Each of the two sliding doors of a thread grinding machine has a window through which the operator watches the cut. The opening is 302 × 466 mm with 36 mm corner radii; centred on it, a steel surround leaves a pocket of 356 × 520 mm, 12 mm deep, with the same radii, lined at its edge and front by a 2 mm rubber gasket, and a steel frame with the same opening closes it from inside. The wheel, 500 mm in diameter and running at up to 80 m/s, is hooded except where it cuts, so the pane must stop fragments that leave there; it meets mineral oil and temperature swings of 40 K, and 80 are needed a year.

The pane has to be clear and must not shatter when a piece of wheel hits it. That rules out plain glass and acrylic. I use 10 mm polycarbonate, which bends and dents before it breaks. Its resistance to fragments, and to long contact with the oil, is still to be tested.

The outline is 352 × 516 mm, so it laps the opening by 25 mm all round. A struck pane bows and draws its edges inward. Across the width it would have to bow by roughly 75 mm before both edges slipped out.

Over 40 K the length grows by 516 × 0.000065 × 40 = 1.3 mm, which the rubber at both ends can take up.

There are no holes, because cracks would start at them; the frame holds the pane by its rim. So it needs only one cut round the outline, routed from sheet on a vacuum table, and the 36 mm corners suit the cutter.

The model, in FreeCAD:

```python
"""Window pane, in its place in the door.

The origin lies on the floor under the door's middle, 14 mm in front of its steel leaf; y runs inward and z up.
The middle of the opening is 1660 mm above it.
"""

import FreeCAD as App
import Part
from FreeCAD import Vector


def about(middle, size):
    return middle - size / 2, middle + size / 2


LEAF_Y = 14
WINDOW_W, WINDOW_H, WINDOW_Z, WINDOW_R = 302, 466, 1660, 36
PANE_LAP = 25


def pad(span, u, v, radius):
    """A rectangle with round corners, extruded along the y axis."""
    box = Part.makeBox(u[1] - u[0], span[1] - span[0], v[1] - v[0], Vector(u[0], span[0], v[0]))
    corners = [e for e in box.Edges if abs(e.tangentAt(e.FirstParameter).y) > 0.9]
    return box.makeFillet(radius, corners)


result = pad(
    (LEAF_Y + 4, LEAF_Y + 14),
    about(0, WINDOW_W + 2 * PANE_LAP),
    about(WINDOW_Z, WINDOW_H + 2 * PANE_LAP),
    WINDOW_R,
)
Part.show(result)
```
